A toy-sized robot gripper needs a palm that joins the forearm to two geared fingers and lifts a 50 g block held at x 98. Datum is the front neck screw on the hand's centreline, x toward the fingertips, z up: forearm sides 35 mm apart are screwed on at x 0 and -20.5, z 0. A micro servo hangs below with its flange's top at z -6.5, shaft at (40, -14.4), case 12.2 x 22.8 centred at y -9, and screws at y 5 and -23; a guard round it, 22 x 34, takes screws from above at (48.5, -23.4) and (31.5, 5.4). The second finger pivots on an M3 screw at (40, 14.4), where a 7 mm washer lies from z -0.9 to -0.4 under a hub 17 in diameter; gear sectors of radius 15.6 turn above z 4.5, and the fingers' screws reach down to z -3.1, 36 mm from each pivot. Indoors, 100 per year.

Gear centres must stay 28.8 mm apart, so servo and pivot share one plate. It is PLA, printed with its underside on the bed, which makes the servo's seat flat and the pivot hole upright.

The plate is 4 mm thick, from z -6.5 to -2.5, and 56 mm wide. The section at x 18, just ahead of the nose, is the most stressed, about 36 x 4 mm. Block and gripper bend it with some 50 N mm, which is 50 / 95 = 0.5 MPa.

Behind it the neck is a block 12.5 mm high that fills the 35 mm between the forearm's sides and gives their screws depth. A sloping nose leads from neck to plate and ends at x 18, clear of the gears.

A round seat 1.8 mm high carries the pivot's washer in a shallow recess, so the washer stands 0.3 mm proud and the hub does not rub. The servo's head passes a window with 0.2 mm of play. The throat has a 2 mm lip, and the neck a window and a badge recess.

CAD program (build123d, mm):

```python
"""Palm."""

from build123d import *

FIT = 0.2                        # play a side round the servo and the washer
M3_SNUG = 3.2
WASHER_D, WASHER = 7, 0.5        # ISO 7089 M3
BIG_PILOT = 2.3
SMALL_CLEAR, SMALL_PILOT = 2.5, 1.75     # 2.2 self-tapping screws
JAW_BUSH = 10
JAW_END_PLAY = 0.1
MICRO_L, MICRO_W, MICRO_OFFSET = 22.8, 12.2, 5.4
MICRO_PITCH = 28
MICRO_HOLES = [(MICRO_OFFSET + i * MICRO_PITCH / 2, 0) for i in (-1, 1)]
FORE_INNER = 35
PALM_UNDER, PALM_TOP, NECK_TOP = -6.5, -2.5, 6
NECK_REAR, NECK_FRONT, NECK_SCREWS = -25.5, 6.5, (0, -20.5)
NECK_WINDOW, NECK_WINDOW_X = (15, 23), -10.5
NOSE_W, NOSE_TOP_X, NOSE_FOOT_X = 22.4, 14, 18
BADGE, BADGE_X = (12, 19), 6
PALM_EDGE = [(NOSE_TOP_X, NOSE_W / 2), (24, 28), (55.5, 28), (57.8, 22.5), (60.4, 24.5), (62.8, 22.2)]
PALM_THROAT, THROAT_LIP, THROAT_LIP_H = 55.8, 2.6, 2
MODULE = 1.2
TEETH = 24
PIVOT_X, PIVOT_Y = 40, MODULE * TEETH / 2
SECTOR_UNDER, SECTOR_T = 4.5, 5
SECTOR_TOP = SECTOR_UNDER + SECTOR_T
SEAT_D = 19
SEAT_H = 1.8
HUB_UNDER = SECTOR_TOP + JAW_END_PLAY - JAW_BUSH
CRADLE_Y = -PIVOT_Y + MICRO_OFFSET
CRADLE_HOLES = [(PIVOT_X + i * 8.5, CRADLE_Y + j * 14.4) for i, j in ((1, -1), (-1, 1), (-1, -1), (1, 1))]   # the first two are used
LOW = (Align.CENTER, Align.CENTER, Align.MIN)


def level(z):
    return Plane.XY.offset(z)


def row(count, pitch):
    return [(k - (count - 1) / 2) * pitch for k in range(count)]


with BuildPart() as palm:
    with BuildSketch(level(PALM_UNDER)):
        with BuildLine():
            other = [(x, -y) for x, y in PALM_EDGE]
            Polyline(*other[::-1], *PALM_EDGE)
            ThreePointArc(PALM_EDGE[-1], (PALM_THROAT, 0), other[-1])
        make_face()
    extrude(amount=PALM_TOP - PALM_UNDER)
    # Raised lip along the throat
    with BuildSketch(level(PALM_TOP)):
        with BuildLine():
            ThreePointArc(PALM_EDGE[-1], (PALM_THROAT, 0), other[-1])
            ThreePointArc(PALM_EDGE[-2], (PALM_THROAT - THROAT_LIP, 0), other[-2])
            Line(*PALM_EDGE[-2:])
            Line(*other[-2:])
        make_face()
    extrude(amount=THROAT_LIP_H, dir=(0, 0, 1))
    # Neck between the forearm's sides, and its sloping nose
    with Locations((NECK_REAR, 0, PALM_UNDER)):
        Box(NECK_FRONT - NECK_REAR, FORE_INNER, NECK_TOP - PALM_UNDER, align=(Align.MIN, Align.CENTER, Align.MIN))
    with BuildSketch(Plane.XZ):
        Polygon((NECK_FRONT, PALM_UNDER), (NOSE_FOOT_X, PALM_UNDER), (NOSE_FOOT_X, PALM_TOP),
                (NOSE_TOP_X, NECK_TOP), (NECK_FRONT, NECK_TOP), align=None)
    extrude(amount=NOSE_W / 2, both=True)
    with BuildSketch(level(NECK_TOP)):
        with Locations((NECK_WINDOW_X, 0)):
            RectangleRounded(*NECK_WINDOW, 1.5)
    extrude(amount=PALM_UNDER - NECK_TOP, mode=Mode.SUBTRACT)
    with BuildSketch(level(NECK_TOP)):
        with Locations((BADGE_X, 0)):
            RectangleRounded(*BADGE, 1)
    extrude(amount=-1.1, mode=Mode.SUBTRACT)
    with Locations(*[Location((x, y, 0), (90, 0, 0)) for x in NECK_SCREWS for y in row(2, FORE_INNER)]):
        Cylinder(BIG_PILOT / 2, 21, mode=Mode.SUBTRACT)
    # Seat of the idler sector
    with Locations((PIVOT_X, PIVOT_Y, PALM_TOP)):
        Cylinder(SEAT_D / 2, SEAT_H, align=LOW)
        Hole(M3_SNUG / 2)
    with Locations((PIVOT_X, PIVOT_Y, HUB_UNDER - WASHER)):
        Cylinder(WASHER_D / 2 + FIT, WASHER, align=LOW, mode=Mode.SUBTRACT)
    # Window for the servo's head, and holes for the cradle's and the servo's screws
    with BuildSketch(level(PALM_UNDER)):
        with Locations((PIVOT_X, CRADLE_Y)):
            Rectangle(MICRO_W + 2 * FIT, MICRO_L + 2 * FIT)
        with Locations(*CRADLE_HOLES):
            Circle(SMALL_CLEAR / 2)
    extrude(amount=PALM_TOP - PALM_UNDER, mode=Mode.SUBTRACT)
    with Locations(*[(PIVOT_X, x - PIVOT_Y) for x, _ in MICRO_HOLES]):
        Hole(SMALL_PILOT / 2)

result = palm.part
```
